We need the link between joints 1 (vertical) and 2 (horizontal) of a robot arm. Datum: where their axes cross.

- Joint 1's output faces up, 80 mm below: 114 across, 50 mm pilot, eight M6 on a 100 mm circle, 5 mm clocking pin at radius 36. Its fixed bearing, 142 across, stands with its screw heads up to 103 mm below. A slide seal, 160 to 171 across, runs on a face 117.6 mm below.
- Joint 2's cartridge seats 141 mm to the side, facing out: 118 mm body, 170 mm flange, twelve M6 on 158. It reaches 98 mm inward, its plugs 36 more. A seal, 175 to 187 across, sits at 150 mm.
- A hose guide (20 mm foot, M6) sits 122 mm out along joint 2 and 92.5 mm to one side.

Peak torques: 430 and 570 Nm. Fitters must reach screws and plugs. Wet shop; 100 a year.

Two joints at right angles, wires between them and a closed outside call for a hollow shell. Milled from solid, most of the block would be chips, and a die does not pay at 100 a year. So it is sand cast in A356, then milled where joints, seals and cover meet it, and painted.

The skin is 5 mm, and 7 mm in the barrel round joint 2. Metal is added only where screws pull: a 10 mm web on joint 1's flange and a 12 mm collar behind joint 2's seat. The seat is sunk 9 mm, so the rim round it carries the seal.

Friction carries the torque at joint 1: 8 × 8 kN × 0.05 m × 0.15 = 480 Nm against 430. The pin only sets the angle.

A large opening, tilted 28° away from joint 2, lets a driver down to the web's screws before the cartridge goes in, and later gives access to its plugs. Six M4 bosses take the cover.

The hose guide's M6 thread is blind: 12 mm deep, drilled to 15 mm, in a boss 20 mm deep. A 12 mm boss would let the drill through by 3 mm, and coolant could creep into the shell along the thread. Here 3.5 mm of metal stays under the drill's point, so the screw needs no sealant.

The part in CadQuery (millimetres):

```python
"""Shoulder. The origin is where the two axes cross; +x points up, +y out along joint 2, and the hose guide sits on the -z side."""

import math
import cadquery as cq

PITCH = {4: 0.7, 6: 1}
TAP_DRILL = {4: 3.3, 6: 5}
CLEAR = {6: 6.6}
SPOT_FACE = {6: 11}
LEAD_IN = 0.5
FOAM_SET = 1.4
SLIDE_T = 1
SHOULDER_H = 390
BASE_H, J1_SUNK = 252, 10
J2_SEAM = 150
J2_SUNK = 9
SEAM, RED_H = FOAM_SET + SLIDE_T, 18

# Joint 1's output, which carries the shoulder
J1_TOP = 10 + 4 + 26 + 1 + 14 + 13  # flange, brim, race, gap, spline, output
J1_OUTPUT_D, J1_OUTPUT_CIRCLE, J1_LINK_BOLT = 114, 100, 6
J1_PILOT, J1_DOWEL, J1_WEB = 50, 5, 10
J1_DOWEL_R = (J1_PILOT + J1_OUTPUT_CIRCLE) // 4 - 1
J1_BACK = J1_TOP + J1_WEB

# Joint 2's cartridge, which sits in the shoulder
J2_D, J2_CIRCLE, J2_BOLT, J2_BODY, J2_COLLAR = 170, 158, 6, 118, 12

SEAT_BOLTS = 12
LINK_BOLTS = 8
WEB_SKIM = 2.6
STOCK = 2.5
BARREL_WALL = 7
BOSS = 4  # times its screw, across and deep

SHOULDER_NECK = BASE_H + RED_H + SEAM - SHOULDER_H
NECK_RADIUS, WEB_RADIUS = 86, 95
REACH = J1_SUNK + RED_H + SEAM
J2_RADIUS = 94
ROWS = [
    (SHOULDER_NECK, -86, 86, 86, 2, 2, 0),
    (-85, -91, 90, 88, 2, 2, 0),
    (-35, -107, 108, 97, 2.1, 2.4, 0),
    (27, -121, 132, 101, 2.2, 2.8, 0),
]
END = (106, 0.15, 0.62)
WALL = 5
CAP_SCREW = 4
CAP_BOSSES = [(side * u, v) for u, v in [(80, -35), (35, -103), (62, 93)] for side in (1, -1)]
PAD_D, PAD_DEPTH, PAD_THREAD, PAD_SCREW = 20, 20, 12, 6  # the boss is deeper than its drilled hole, so the shell stays closed

BARREL = cq.Plane((0, 0, 0), (0, 0, 1), (0, 1, 0))
SEAT = cq.Plane((0, J2_SEAM - J2_SUNK, 0), (0, 0, 1), (0, 1, 0))
SOCKET = cq.Plane((SHOULDER_NECK - REACH, 0, 0), (0, 0, 1), (1, 0, 0))
CAP = cq.Plane((54, 0, 0), (0, 0, 1), (math.cos(math.radians(-28)), math.sin(math.radians(-28)), 0))
PAD = cq.Plane((0, 122, 1.5 - J2_RADIUS), (1, 0, 0), (0, 0, -1))


def rod(plane, diameter, z0, z1):
    """A cylinder from z0 to z1 above the plane."""
    return cq.Workplane(plane).workplane(offset=z0).circle(diameter / 2).extrude(z1 - z0)


def turned(plane, *corners):
    """Revolves the outline (diameter, z) about the plane's normal."""
    outline = cq.Plane(plane.origin, plane.xDir, plane.xDir.cross(plane.zDir))
    return (
        cq.Workplane(outline)
        .polyline([(d / 2, z) for d, z in corners])
        .close()
        .revolve(360, (0, 0, 0), (0, 1, 0))
    )


def section(x, y0, y1, half, full0, full1, crest):
    """The outline of one row: two splines that meet in the parting plane."""
    fine = []
    for k in range(401):
        turn = k * math.pi / 400
        reach, power = (y1 - crest, full1) if k < 200 else (y0 - crest, full0)
        fine.append(cq.Vector(
            x,
            crest + reach * abs(math.cos(turn)) ** (2 / power),
            half * math.sin(turn) ** (2 / power) if 0 < k < 400 else 0,
        ))
    run = [0]
    for a, b in zip(fine, fine[1:]):
        run.append(run[-1] + (b - a).Length)
    step = run[-1] / 12
    points, i = [fine[0]], 0
    for k in range(1, 12):
        while run[i + 1] <= step * k:
            i += 1
        points.append(fine[i] + (fine[i + 1] - fine[i]) * ((step * k - run[i]) / (run[i + 1] - run[i])))
    points.append(fine[-1])
    return cq.Wire.assembleEdges([
        cq.Edge.makeSpline(
            [cq.Vector(p.x, p.y, side * p.z) for p in points],
            tangents=[cq.Vector(0, 0, side * step), cq.Vector(0, 0, -side * step)],
            parameters=list(range(13)),
            scale=False,
        )
        for side in (1, -1)
    ])


def rounded(row, depth, keep):
    """Rows that close an end, out to its tip."""
    x, y0, y1, half, full0, full1, crest = row
    rows = []
    for f in (1, 0.99, 0.97, 0.93, 0.87, 0.8, 0.7, 0.6, 0.5, 0.4, 0.3, 0.2, 0.1):
        f0, f1 = (share + (1 - share) * f for share in keep)
        rows.append((x + depth * math.sqrt(1 - f * f), crest + (y0 - crest) * f0, crest + (y1 - crest) * f1, half * f, full0, full1, crest))
    return rows


def even(rows):
    """Rows at even steps, on curves through the given ones that never overshoot them."""
    steps = [math.hypot(b[0] - a[0], max(abs(v - u) for u, v in zip(a[1:4], b[1:4]))) for a, b in zip(rows, rows[1:])]
    rates = [[(v - u) / h for u, v in zip(a, b)] for a, b, h in zip(rows, rows[1:], steps)]
    slopes = [rates[0], *([2 * p * q / (p + q) if p * q > 0 else 0 for p, q in zip(a, b)] for a, b in zip(rates, rates[1:])), rates[-1]]
    out, count = [], min(max(round(sum(steps) / 15), 16), 44)
    for i in range(count):
        s, k = i * sum(steps) / (count - 1), 0
        while k < len(steps) - 1 and s > steps[k]:
            s, k = s - steps[k], k + 1
        t, h = s / steps[k], steps[k]
        out.append([(1 + 2 * t) * (1 - t) ** 2 * a + t * (1 - t) ** 2 * h * p + t * t * (3 - 2 * t) * b + t * t * (t - 1) * h * q
                    for a, b, p, q in zip(rows[k], rows[k + 1], slopes[k], slopes[k + 1])])
    return out


def lofted(wall=0):
    """The link's outer body, or with a wall the room inside it."""
    rows = ROWS
    if wall:
        near = [(rows[max(k - 1, 0)], rows[min(k + 1, len(rows) - 1)]) for k in range(len(rows))]
        rows = [(r[0], *(r[i] + wall * math.hypot(1, (b[i] - a[i]) / (b[0] - a[0])) * (1 if i == 1 else -1) for i in (1, 2, 3)), *r[4:])
                for r, (a, b) in zip(rows, near)]
    rows = rows[:-1] + rounded(rows[-1], END[0] - wall, END[1:])
    return cq.Workplane(obj=cq.Solid.makeLoft([section(*row) for row in even(rows)]))


def cap_ribs():
    """The casting's bosses, each tied to the wall behind it."""
    middle = sum(v for u, v in CAP_BOSSES) / len(CAP_BOSSES)
    width = BOSS * CAP_SCREW
    ribs = cq.Workplane(CAP).workplane(offset=-width)
    for u, v in CAP_BOSSES:
        angle = math.atan2(v - middle, u)
        ribs = (
            ribs.moveTo(u + 12 * math.cos(angle), v + 12 * math.sin(angle))
            .slot2D(24 + width, width, math.degrees(angle))
        )
    return ribs.extrude(width + 6)


skin = lofted().union(rod(BARREL, 2 * J2_RADIUS, 0, J2_SEAM))

# The hollow as it is cast, with its collars, webs and bosses; it runs out of each mouth
metal = (
    rod(SEAT, 2 * J2_RADIUS + 8, -J2_COLLAR, J2_SUNK + 1)
    .union(rod(SOCKET, 2 * WEB_RADIUS, J1_TOP - WEB_SKIM, J1_BACK + 1))
    .union(cap_ribs())
    .union(rod(PAD, PAD_D, -PAD_DEPTH, 2))
)
bores = (
    rod(SEAT, J2_BODY - 2 * STOCK, -J2_COLLAR - 1, J2_SUNK + 1)
    .union(rod(SEAT, J2_D - 1, STOCK, J2_SUNK + 1))
    .union(rod(SOCKET, 2 * (NECK_RADIUS - BARREL_WALL), REACH - 1, REACH + 5))
    .union(rod(SOCKET, J1_PILOT - 2 * STOCK, J1_TOP - 4, J1_BACK + 3))
)
room = (
    lofted(WALL)
    .union(rod(BARREL, 2 * (J2_RADIUS - BARREL_WALL), 0, J2_SEAM))
    .cut(metal)
    .union(bores)
)

# Pilot bore H7 and seat for a cartridge
seat_cuts = turned(
    SEAT,
    (0, -J2_COLLAR - 2), (J2_BODY, -J2_COLLAR - 2), (J2_BODY, -LEAD_IN), (J2_BODY + 2 * LEAD_IN, 0),
    (J2_D + 3, 0), (J2_D + 3, J2_SUNK + 1), (0, J2_SUNK + 1),
)

# Seat and pilot bore H7 in the web that an output flange carries
socket_cuts = turned(
    SOCKET,
    (0, J1_TOP - 3), (J1_OUTPUT_D + 2, J1_TOP - 3), (J1_OUTPUT_D + 2, J1_TOP), (J1_PILOT + 2 * LEAD_IN, J1_TOP),
    (J1_PILOT, J1_TOP + LEAD_IN), (J1_PILOT, J1_BACK + 2), (0, J1_BACK + 2),
)

# All that lies outside the cap's plane
beyond = rod(CAP, 340, 0, 150)

part = (
    skin.cut(room)
    .cut(seat_cuts)
    .cut(socket_cuts)
    .cut(beyond)
    .cut(rod(PAD, PAD_D, 0, 8))
)

# Threads for the cartridge
part = (
    part.copyWorkplane(cq.Workplane(SEAT))
    .polarArray(J2_CIRCLE / 2, 180 / SEAT_BOLTS, 360, SEAT_BOLTS)
    .hole(J2_BOLT, J2_COLLAR + 1)
)

# Screw holes and dowel hole in the web
part = (
    part.copyWorkplane(cq.Workplane(SOCKET).workplane(offset=J1_BACK + 2))
    .polarArray(J1_OUTPUT_CIRCLE / 2, 180 / LINK_BOLTS, 360, LINK_BOLTS)
    .cboreHole(CLEAR[J1_LINK_BOLT], SPOT_FACE[J1_LINK_BOLT], 2, J1_WEB + 2)
    .pushPoints([(J1_DOWEL_R, 0)])
    .hole(J1_DOWEL, J1_WEB + 2)
)

# Blind threads, drilled three pitches deeper
part = (
    part.copyWorkplane(cq.Workplane(CAP))
    .pushPoints(CAP_BOSSES)
    .cboreHole(TAP_DRILL[CAP_SCREW], CAP_SCREW, 2.5 * CAP_SCREW, 2.5 * CAP_SCREW + 3 * PITCH[CAP_SCREW])
    .copyWorkplane(cq.Workplane(PAD))
    .pushPoints([(0, 0)])
    .cboreHole(TAP_DRILL[PAD_SCREW], PAD_SCREW, PAD_THREAD, PAD_THREAD + 3 * PITCH[PAD_SCREW])
)

result = part
```
